Propellers on a small underwater vehicle turn in plastic nozzles. Something must keep larger objects away from the blades without choking the flow.

Datum: the nozzle's open end face, on the axis.

- The end face is a narrow land between radii of 52.2 and 55.5 mm. It has four 1.8 mm pilot holes at radius 54 mm, 90° apart, for 2.2 mm tapping screws.
- The shaft's end stands 2.5 mm behind the datum.
- A 25 mm ball must not pass.
- Cover at most a fifth of the opening.
- Water flows through at up to 2.7 m/s, either way.
- Height above the face: 8 mm at most.
- 300 pieces a year, for fresh and sea water.

The guard is a light web of thin bars, so I sinter it in PA12: no mould, and thin ribs come out in one piece.

A ring of 32 mm radius splits the opening. Outside it the gap to the nozzle is 19.4 mm and inside it 15.2 mm, so the 25 mm ball stops at both. A solid disc, 32 mm across and 5 mm thick, covers the hub, where little water passes anyway. Disc, ring and bars cover about 17% of the opening.

Four outer spokes, 2.4 mm wide and 3 mm deep, run to the screws. The inner cross bars are turned by 45° to them and 1.8 mm wide. At 2.7 m/s the web drags with about 6 N; each spoke then bends with 1.6 N × 21 mm/3.6 mm³ = 9 MPa, well within PA12.

Each spoke ends in a 5 mm eye with a 2.5 mm hole, centred on the land.

CAD program (build123d, mm):

```python
"""Guard."""

from build123d import *

GUARD_R, GUARD_RING_R, GUARD_T = 54, 32, 3


def outline(points, plane=Plane.XY):
    """A closed outline from (x, y, corner radius)."""
    with BuildSketch(plane) as sketch:
        with BuildLine():
            Polyline(*[p[:2] for p in points], close=True)
        make_face()
        for x, y, r in points:
            if r:
                fillet(sketch.vertices().sort_by_distance((x, y, 0))[0], r)
    return sketch.sketch


with BuildPart() as guard:
    with BuildSketch():
        Circle(GUARD_RING_R + 0.8)
        Circle(GUARD_RING_R - 0.8, mode=Mode.SUBTRACT)
        for a in (0, 90):
            Rectangle(2 * GUARD_RING_R, 1.8, rotation=a)
        with PolarLocations((GUARD_R + GUARD_RING_R) / 2, 4, 45):
            Rectangle(GUARD_R - GUARD_RING_R, 2.4)
        with PolarLocations(GUARD_R, 4, 45):
            Circle(2.5)
            Circle(1.25, mode=Mode.SUBTRACT)
    extrude(amount=GUARD_T)
    revolve(outline([(0, 0, 0), (16, 0, 0), (16, GUARD_T + 2, 1.5), (0, GUARD_T + 2, 0)], Plane.XZ), Axis.Z)

result = guard.part
```
